Coolant must not creep under a servo motor's power connector, where a window in the aluminium housing lets the leads in and the earth contact stands on bare metal beside it; this seal runs round both and closes that joint. It lies in a groove in the connector's flat underside, 1.5 mm wide and 1.2 mm deep, whose centreline is a rectangle of 17.6 × 10.8 mm with 4.9 mm corners, centred 1.6 mm behind the connector's middle; two M2 screws pull the connector down until plastic meets the painted housing. The joint is static, sees oil and up to about 90 °C, and needs 60,000 seals a year.

Two M2 screws can't press hard, so the section is small: 1 mm wide and 1.5 mm high in a 1.2 mm deep groove. That squeezes it by 20 %, and the connector still seats on the housing, which sets the squeeze.

Rubber changes shape but hardly shrinks. The seal's 1.5 mm² goes into a groove of 1.8 mm², so it has somewhere to spread. Pressed to 1.2 mm it becomes about 1.25 mm wide, still less than the groove.

Nitrile withstands oil and coolant at this heat. The ring is moulded to the groove's own path, 18.6 × 11.8 mm outside with 5.4 mm corners, so it lies in place without being stretched. With 0.25 mm of play on each side it would drop out when the connector is turned over, so a smear of grease must hold it until the screws are tight. Its flat top and bottom let the mould part at the underside.

The part in FreeCAD (millimetres):

```python
"""Power seal."""

import FreeCAD as App
import Part
from FreeCAD import Vector

SEALED, SEALED_BACK, SEALED_R = (14.8, 8), 1.6, 3.5  # what the seal surrounds: window and earth contact
POWER_SEAL_W, POWER_SEAL_H, POWER_SEAL_LAND = 1, 1.5, 0.9


def rounded_box(length, width, height, radius):
    """A box centred on the z axis, standing on z = 0, with its upright edges rounded."""
    box = Part.makeBox(length, width, height, Vector(-length / 2, -width / 2, 0))
    upright = [e for e in box.Edges if abs(e.CenterOfMass.z - height / 2) < 1e-6]
    return box.makeFillet(radius, upright)


def window_ring(width, height):
    """A band round the frame's window and the earth contact: the power seal, or its groove."""
    grown = 2 * POWER_SEAL_LAND + POWER_SEAL_W
    outer, inner = [
        rounded_box(SEALED[0] + edge, SEALED[1] + edge, height, SEALED_R + edge / 2)
        for edge in (grown + width, grown - width)
    ]
    return outer.cut(inner).translated(Vector(0, -SEALED_BACK, 0))


seal = window_ring(POWER_SEAL_W, POWER_SEAL_H)

result = seal
Part.show(result)
```
